When a lifting ring has passed the pawls of our subsea latch it drops on, and something must stop it softly. One such stop goes on each of two opposite sides; 40 a year.

Datum is the middle of its fixing pattern, on a flat steel face 100 wide that reaches from −43 to +43 in height. The face is 59 from the latch's axis. Four M8 threads, 43 apart across and 56 in height, are 11 deep.

The ring is centred on the latch's axis. Its bottom edge has a radius of 85 and its weight in water is 60 N. It must come to rest between 38 and 48 above the datum. The part also takes knocks against the launch frame, so no metal may stand out at the front. Stay within 35 of the steel face. Seawater.

A soft stop for steel in seawater, forty times a year, suits acetal milled from block; a mould wouldn't pay.

The block covers the whole steel face, 100 × 86, so its top is 43 above the datum. The ring's round edge lands there near the two upper corners.

It is 31 thick at the bottom. From 18 below the datum upward the front slopes back by 10°, to about 20 at the top. Front edges are rounded by 5 mm and corners by 10, so nothing catches.

The screws are sunk in counterbores. As the front slopes, the upper pair sits on 11 mm of acetal and the lower pair on 17. With screws of 22 and 28 mm both pairs reach 9.4 mm into the steel, and their heads stay at least 1 mm below the surface.

CAD program (build123d, mm):

```python
"""Bumper. Its back on XY; it thins toward +Y."""

from math import cos, radians, sin
from build123d import *

LEG_Y = 76
PLATE_T = 12
LAP = 86
BUMPER_W, BUMPER_T, BUMPER_FLAT_H, BUMPER_SLOPE, BUMPER_CORNER_R, BUMPER_EDGE_R = LEG_Y + 2 * PLATE_T, 31, 25, 10, 10, 5
BUMPER_CREASE_R = 10
BUMPER_SCREW_Y, BUMPER_SCREW_Z, BUMPER_BORE_D, BUMPER_BORE_CHAMFER = 43, 56, 16.5, 0.5
BUMPER_HOLE_D = 9
UPPER_SCREW_L = 22
LOWER_SCREW_L = 28
BUMPER_WASHER_T = 1.6
BUMPER_GRIP = 9.4


def polar(radius, angle, about=(0, 0)):
    return about[0] + radius * cos(radians(angle)), about[1] + radius * sin(radians(angle))


UPPER_SCREWS, LOWER_SCREWS = ([(y * BUMPER_SCREW_Y / 2, z * BUMPER_SCREW_Z / 2) for y in (-1, 1)] for z in (1, -1))
UPPER_SEAT, LOWER_SEAT = (length - BUMPER_GRIP - BUMPER_WASHER_T for length in (UPPER_SCREW_L, LOWER_SCREW_L))
CREASE = BUMPER_FLAT_H - LAP / 2

with BuildPart() as bumper:
    with BuildSketch():
        RectangleRounded(BUMPER_W, LAP, BUMPER_CORNER_R)
    extrude(amount=BUMPER_T)
    split(bisect_by=Plane((0, CREASE, BUMPER_T), z_dir=(0, *polar(1, 90 - BUMPER_SLOPE))), keep=Keep.BOTTOM)
    fillet(bumper.edges().sort_by_distance((0, CREASE, BUMPER_T))[0], BUMPER_CREASE_R)
    front = [face for face in bumper.faces() if face.normal_at().Z > 0.5]
    fillet([edge for face in front for edge in face.edges() if abs(edge.center().X) > 1 or abs(edge.center().Y) > LAP / 2 - 1], BUMPER_EDGE_R)
    for screws, seat in ((UPPER_SCREWS, UPPER_SEAT), (LOWER_SCREWS, LOWER_SEAT)):
        with Locations((0, 0, BUMPER_T)), Locations(*screws):
            CounterBoreHole(BUMPER_HOLE_D / 2, BUMPER_BORE_D / 2, BUMPER_T - seat)
    chamfer([edge for edge in bumper.edges() if edge.is_closed and edge.center().Z > LOWER_SEAT + 1], BUMPER_BORE_CHAMFER)

result = bumper.part
```
